- Lies between a ceramic wafer fork and the metal plate that clamps it from below.
- Datum: fork underside z = 0; y = 0 at the front of the wrist box, fork toward −y.
- Clamp plate: 80 mm wide from y = −21 to 62, and 86 wide from −27 to −2.
- Screws: four M4 at (±28, 18) and (±28, 52), two M3 at (±37, −21).
- A pusher 32 mm wide slides in the fork's slot, which is 38 wide and ends at y = −6. It must stay free.
- The gap between fork and plate may be up to 1 mm.
- The fork must neither crack under the screws nor work loose after bakes at 80 °C.
- High vacuum, close to wafers.
- Two per robot, 300 a year.

Ceramic cracks where a high spot of metal presses on it, so something softer has to even out the load. Rubber would do that, but it would creep and let the fork's tip sink. PEEK film yields a little at high spots, takes no set at 80 °C and is clean in vacuum.

I choose 0.5 mm: enough to even out the milled plate, and thin enough that it hardly adds spring under the fork.

The pad covers the whole clamp plate, because any bare patch would leave an edge for the ceramic to bend over. It is cut away over the 38 mm slot, so the pusher runs free. Plain clearance holes, 4.5 and 3.4 mm, pass the screws, which also keep the pad in place. A flat outline with round holes is cut from film in one stroke.

The model, in build123d:

```python
"""Fork pad."""

from build123d import *

BOX_L = 66
TANG_W = 80
SLOT_W = 38
SLOT_Y = (-186, -6)
ROOT_SCREW = (37, -21)
FORK_PAD_T = 0.5
CLAMP_SCREWS = [(x, y) for x in (-28, 28) for y in (18, 52)]
CLEARANCE = {1.6: 1.8, 2: 2.4, 3: 3.4, 4: 4.5, 5: 5.5, 6: 6.6}
COUNTERBORE = {2: 4.2, 3: 5.8, 4: 7.5, 5: 9.5, 6: 11}
HIGH = (Align.CENTER, Align.CENTER, Align.MAX)
CUT = Mode.SUBTRACT


def above(points, z):
    """Mouths of holes, or seats of screws, on a face that looks up."""
    return [Pos(x, y, z) for x, y in points]


def slab(outline, z0, z1, mode=Mode.ADD):
    extrude(outline.moved(Pos(0, 0, z0)), z1 - z0, dir=(0, 0, 1), mode=mode)


def oblong(x, y, r=0):
    with BuildSketch(mode=Mode.PRIVATE) as outline:
        with Locations((sum(x) / 2, sum(y) / 2)):
            Rectangle(x[1] - x[0], y[1] - y[0])
        if r:
            fillet(outline.vertices(), r)
    return outline.sketch


def span(width, middle=0):
    return (middle - width / 2, middle + width / 2)


def clear(mouths, m, depth, sink=0):
    """A screw's clearance hole, counterbored if sink is given."""
    with Locations(*mouths):
        Cylinder(CLEARANCE[m] / 2, depth, align=HIGH, mode=CUT)
        if sink:
            Cylinder(COUNTERBORE[m] / 2, sink, align=HIGH, mode=CUT)


ROOT_SCREWS = [(side * ROOT_SCREW[0], ROOT_SCREW[1]) for side in (-1, 1)]


def clamp_outline():
    with BuildSketch(mode=Mode.PRIVATE) as outline:
        add(oblong(span(TANG_W), (ROOT_SCREW[1], BOX_L - 4)))
        add(oblong(span(2 * ROOT_SCREW[0] + 12), (ROOT_SCREW[1] - 6, -2)))
        add(oblong(span(SLOT_W), SLOT_Y, 4), mode=CUT)
        fillet(outline.vertices().filter_by_position(Axis.Y, -3, -1), 1.4)
        fillet(outline.vertices().group_by(Axis.Y)[0] + outline.vertices().group_by(Axis.Y)[-1], 3)
    return outline.sketch


with BuildPart() as pad:
    slab(clamp_outline(), -FORK_PAD_T, 0)
    clear(above(CLAMP_SCREWS, 0), 4, FORK_PAD_T)
    clear(above(ROOT_SCREWS, 0), 3, FORK_PAD_T)

result = pad.part
```
